Root segment of a robot finger that curls round objects. Origin: knuckle axis; x toward the tip, y to the finger's back, widths centred. 75 a year.

- Knuckle: a fixed 3 mm pin, on which the part swings. The palm's two lugs leave 14.6 mm between them and reach 6 mm round the pin.
- A 6 mm wide rocker turns on the same pin, with arms up to 14.5 mm long.
- Outer segment: 14 mm tongue on a 3 mm pin at x = 44. It must stop straight and at 60° of curl; in both positions a boss of 3.4 mm radius stands 2.5 mm behind that pin.
- A link, 1.5 mm thick, runs in the middle from the rocker to the outer segment at (41.5, 4.3). Beside it, 2.9 mm off the middle, lies a 3.6 mm spring, hooked to a 3 mm pin at (17, 0.5).
- The pins at x = 17 and x = 44 are held in this part by a 3.3 mm knurl, 3 mm long, at one end.
- A 20 x 18 mm soft pad goes on the front.
- Gripping pulls the two joints apart with 160 N.

Slots from three sides and a fork in one small piece suit printing in PA12 powder, which needs no tool and no supports. Such holes come out up to 0.15 mm small. The knuckle hole is therefore drawn 3.35 mm, to turn freely, and the two holes for fixed pins 3.1 mm.

The root is 14 mm wide between the lugs, with a 6.6 mm slot for the rocker. Further out the finger is 22 mm wide, and a 14.6 mm fork takes the tongue. Both places leave cheeks of 3.7 mm, on which the pins press with 160 / (2 x 3.7 x 3) = 7 MPa.

The fork's floor lies at x = 38.1, just where the outer segment's bosses arrive, so one flat face stops it both ways.

A channel open to the back holds link and spring side by side and lets them be fitted from there. The front is flat for the pad, 6.5 mm from the pins' line.

The model, in CadQuery:

```python
"""Inner finger. Origin at the knuckle, x along the finger, y to its back. The floor of its fork stops the outer segment both ways."""

import cadquery as cq

INNER_L = 44
FINGER_W = 22
ROOT_W = 14
TONGUE_W = 14
PIN_SEAT = 3.1
PIN_EYE = 3.35
CURL_LEVER = (-2.5, 4.3)
BOSS_R = 3.4
ROCKER_W = 6
SPRING_OUTER = 3.6
SPRING_ANCHOR = (17, 0.5)
SPRING_Z = 2.9
LINK_SLOT = 2.2

CURL_PIN = (INNER_L + CURL_LEVER[0], CURL_LEVER[1])  # on the straight finger


def link_channel(x0, x1, floor):
    """Room for the curl link and the spring beside it, open to the finger's back."""
    width = LINK_SLOT / 2 + SPRING_Z + SPRING_OUTER / 2 + 0.3
    return (
        cq.Workplane("XY")
        .box(x1 - x0, 20, width, centered=False)
        .translate((x0, floor, -LINK_SLOT / 2))
    )


floor = CURL_PIN[0] - BOSS_R

back = (
    cq.Sketch()
    .polygon([(-2, 0), (INNER_L, 0), (INNER_L, 6.5), (3, 13.5), (-2, 0)])
    .vertices(">Y")
    .fillet(4)
)
finger = (
    cq.Workplane("XY", origin=(INNER_L / 2, 0, -FINGER_W / 2))
    .slot2D(INNER_L + 13, 13)
    .extrude(FINGER_W)
    .union(
        cq.Workplane("XY", origin=(0, 0, -FINGER_W / 2))
        .placeSketch(back)
        .extrude(FINGER_W)
    )
    .faces("|Z")
    .edges()
    .chamfer(1)
)

for s in (-1, 1):  # room for the knuckle's lugs
    finger = finger.cut(
        cq.Workplane("XY").box(30, 40, 10).translate((-7.5, 0, s * (ROOT_W / 2 + 5)))
    )
finger = finger.cut(  # fork
    cq.Workplane("XY").box(30, 40, TONGUE_W + 0.6).translate((floor + 15, 0, 0))
)
finger = finger.cut(cq.Workplane("XY").box(24, 40, ROCKER_W + 0.6))  # slot for the rocker
finger = finger.cut(link_channel(10, floor + 1, -2.5))

side = cq.Workplane("XY", origin=(0, 0, FINGER_W / 2))
finger = finger.copyWorkplane(side).pushPoints([(0, 0)]).hole(PIN_EYE)
finger = finger.copyWorkplane(side).pushPoints([SPRING_ANCHOR, (INNER_L, 0)]).hole(PIN_SEAT)

result = finger
```
